The root of an electric thumb moves in two directions, and its mechanism must be hidden and kept free of dust and fluff. Design the flexible cover. The datum is the point where both axes cross; X runs along the thumb, Z toward its back; sizes in mm.
- Palm: a spherical hollow of radius 15.9 round the datum. Its rim lies 5 behind the datum, square to the support's axis.
- Thumb: a round neck of radius 10.7 from x 35 to 40, widening to 11.4 at x 31.5. The cover is fixed here and moves with the thumb.
- Support: an 18 mm disc, its face 7 from the datum, comes in from behind and swings with the thumb about its own axis. Seen from the thumb, its direction swings between 128° and 166° from X toward Z.
- A motor lead leaves near (0, −8, −11).
- The thumb flexes 38° and swings 70°. The drive has little force to spare for stretching a cover.
- 40 a year, with a cheap mould.

Both axes cross at one point, so a ball round that point can turn in the palm's hollow without stretching. I give it a radius of 15.6 mm, 0.3 mm clear of the hollow, and a wall of 1.3 mm.

From the ball a sleeve tapers along the thumb and ends at x 40. Its inside is 10.75 mm in radius over the neck, a close fit for gluing. The outside carries shallow ridges 6 mm apart; the inside is smooth, so the rubber can be peeled off the core and the mould stays simple.

The sleeve leaves the ball in a waist, 55° from X. With the thumb fully open, the waist stands 15.6 × cos 73° = 4.6 mm behind the datum, 0.4 mm in front of the hollow's rim. If the sleeve left the ball at 66°, its shoulder would press about 1.2 mm into the rim. The rubber is 1 mm thick at the waist.

The back of the ball is cut away along a bent line. That mouth leaves room for the support disc at every angle of flexion and lets the motor lead out below. The front of the ball remains, but alone it wouldn't hide the mechanism or keep dust out. With the thumb bent fully in, the ball's upper edge stands 0.7 mm behind the datum and the hollow's rim 5 mm, so a slit of 4.3 mm opens between them. Below, the cut for the lead reaches in front of the rim at every angle. So I close the mouth with a loose skirt of 0.3 mm rubber sheet, glued to the ball's cut edge and round the disc, with a snug 2 mm hole for the lead. It is glued to the disc before the thumb goes into the palm. Only flexion moves the ball's edge past the disc, by 15.6 × 0.663 = 10.3 mm, so the skirt needs 11 mm of slack. The model draws the skirt smooth, with the support at 142°; the sheet is cut 11 mm longer than that and lies in folds.

The skirt shields all that lies in front of the disc, but the swing bearing behind the disc stays open to the slit and needs a dust seal of its own. I ask the support's designer for that seal. It may be no wider than the disc's 18 mm, because with the thumb fully open the ball's edge passes 10.2 mm from the support's axis. Without it, dust can reach the bearing.

The model, in CadQuery:

```python
"""Thumb gaiter."""

from math import cos, radians, sin
import cadquery as cq


def polar(r, angle, about=(0, 0)):
    return (about[0] + r * cos(radians(angle)), about[1] + r * sin(radians(angle)))


GAITER_R = 15.6
GAITER_WAIST = 55  # where the sleeve leaves the ball, in degrees from X: with the thumb open, just in front of the hollow's rim
GAITER_WRINKLES = [(13, 13.8), (16, 14.4), (19, 13.2), (22, 13.9), (25, 12.9), (28, 13.5), (31, 12.6), (34, 12.9), (40, 11.8)]


def gaiter_body(inside=False):
    """The ball and wrinkled sleeve of the thumb gaiter, or the room in it."""
    r = GAITER_R - 1.3 * inside
    sleeve = [(14, 12.2), (24, 11.8), (31.5, 11.5), (35, 10.75), (41, 10.75)] if inside else GAITER_WRINKLES
    profile = cq.Workplane("XY").moveTo(-r, 0).threePointArc((0, r), polar(r, GAITER_WAIST))
    if inside:
        profile = profile.polyline(sleeve, includeCurrent=True)
    else:
        profile = profile.spline(sleeve, includeCurrent=True)
    return profile.lineTo(sleeve[-1][0], 0).close().revolve(360, (0, 0, 0), (1, 0, 0))


GAITER_MOUTH = ((7, 19), (-8.6, 4.2), (-10, -6), (5, -8), (9, -19), (-20, -19), (-20, 19))
SUPPORT_AT, SKIRT_R, SKIRT_T = 142, 14.8, 0.3


def gaiter_skirt():
    """The sheet skirt from the ball's cut edge to the rim of the support's disc, drawn smooth, without its slack."""
    inner = SKIRT_R - SKIRT_T
    bag = (  # round the support's axis, with the disc toward -X
        cq.Workplane("XY")
        .moveTo(SKIRT_R, 0)
        .threePointArc((0, SKIRT_R), polar(SKIRT_R, 131.5))
        .lineTo(-9.8, 9)
        .lineTo(-7.3, 9)
        .lineTo(-7.3, 9.3)
        .lineTo(-9.5, 9.3)
        .lineTo(*polar(inner, 131))
        .threePointArc((0, inner), (inner, 0))
        .close()
        .revolve(360, (0, 0, 0), (1, 0, 0))
    )
    front = cq.Workplane("XY").box(22.2, 40, 40, centered=(False, True, True)).translate((7.8, 0, 0))
    lead = cq.Workplane("XY", origin=(0, -8, -12)).circle(1).extrude(3, both=True)
    return (
        bag.rotate((0, 0, 0), (0, 1, 0), 180 - SUPPORT_AT)
        .cut(front)  # its front ends within the ball's wall
        .cut(lead)  # for the motor lead
    )


mouth = cq.Workplane("XZ").polyline(GAITER_MOUTH).close().extrude(20, both=True)

result = (
    gaiter_body()
    .cut(gaiter_body(inside=True))
    .cut(mouth)
    .union(gaiter_skirt())  # glued on, and drawn as one with the ball
)
```
